A short shaft in a robot's wrist carries a mitre gear at one end and a spur pinion at the other. Its two bearings need a common housing that can be shifted along the axis to set the mitre gears' mesh.

- It slides into a 30 mm bore in an aluminium casting. Shim rings, 22 x 30 mm, lie at both ends, and a circlip holds the stack.
- A set screw in the casting presses on its outside, 9 mm from the mitre gear's end.
- Bearings: two of 12 x 24 x 6 mm. Their inner rings are pressed on the shaft, with a 6.4 mm spacer between them.
- The mitre gear's back and the pinion's hub are 18.5 mm apart. The hub must not rub on the bearing.
- Tooth forces reach about 50 N, at up to 4,240 rpm.
- Greased and sealed in. One per wrist, 400 a year.

With 24 mm bearings in a 30 mm bore, only 3 mm of wall is left. Steel keeps that wall round, so the cartridge is turned from 42CrMo4 in two chuckings and its bearing seats are ground.

Outside it measures 29.96 mm, so it slides in the casting while shims are tried. It is 18.5 mm long and fills the space between gear and hub.

The seats are 24.02 mm. The outer rings slide in and are fixed with retaining compound, because the inner rings are already the tight fit. Between the seats stands a shoulder of 21 mm bore and 6.4 mm length, the same as the spacer, so the bearings aren't forced against each other.

The seat at the pinion's end is 6.1 mm deep for a 6 mm bearing, which keeps the hub 0.1 mm clear. The set screw lands over the shoulder, where the wall is 4.5 mm, and doesn't squeeze a seat.

The part in build123d (millimetres):

```python
"""Bearing cartridge."""

import math
from dataclasses import dataclass
from build123d import *

EDGE = 0.5  # lead-in chamfer
PLAY = 0.04  # off the shaft of a slip fit
RING_PLAY = 0.02  # of the bearing's other ring, which slides into place
SEAL_CONE = 25


@dataclass(frozen=True)
class Round:
    """A turned piece that starts at z = 0: (diameter, z of its end) of each step, outside and inside."""
    outside: tuple
    inside: tuple = ()
    edge: float = EDGE
    lead: tuple = ()  # the cone that opens a seal's lip: outside step, its lower (-1) or upper (1) end, how much thinner it starts

    @property
    def length(self):
        return self.outside[-1][1]

    def contour(self, bore=False):
        """Corners (radius, z) from z = 0 upward, with every proud edge chamfered."""
        steps, way = (self.inside, -1) if bore else (self.outside, 1)
        points, start = [], 0
        for k, (d, end) in enumerate(steps):
            for z, side in ((start, -1), (end, 1)):
                ledge = way * (d - steps[k + side][0]) / 2 if 0 <= k + side < len(steps) else self.edge
                cut = run = min(self.edge, ledge)
                if not bore and self.lead[:2] == (k, side):
                    cut = self.lead[2] / 2
                    run = cut / math.tan(math.radians(SEAL_CONE))
                points += [(d / 2, z - side * run), (d / 2 - way * cut, z)][::side] if cut > 0 else [(d / 2, z)]
            start = end
        return [p for p, q in zip(points, [(-1, -1), *points]) if math.dist(p, q) > 1e-6]


MITRE_BACK = 17
HUB_Z = 35.5
END_PLAY = 0.1
SHAFT_BEARING = (12, 24, 6)
SHAFT_BEARING_Z = (MITRE_BACK, HUB_Z - END_PLAY - SHAFT_BEARING[2])
CARTRIDGE = Round(((30 - PLAY, HUB_Z - MITRE_BACK),), ((SHAFT_BEARING[1] + RING_PLAY, 6), (21, SHAFT_BEARING_Z[1] - MITRE_BACK), (SHAFT_BEARING[1] + RING_PLAY, 18.5)), 0.3)


def revolved(points, at=Plane.XY, mode=Mode.ADD):
    """Revolves an outline of (radius, z) about the z of a plane."""
    outline = Face(Wire.make_polygon([at.from_local_coords((r, 0, z)) for r, z in points]))
    revolve(outline, Axis(at.origin, at.z_dir), mode=mode)


def turned(piece):
    revolved(piece.contour() + (piece.contour(bore=True)[::-1] if piece.inside else [(0, piece.length), (0, 0)]))


piece = CARTRIDGE

with BuildPart() as part:
    turned(piece)

result = part.part
```
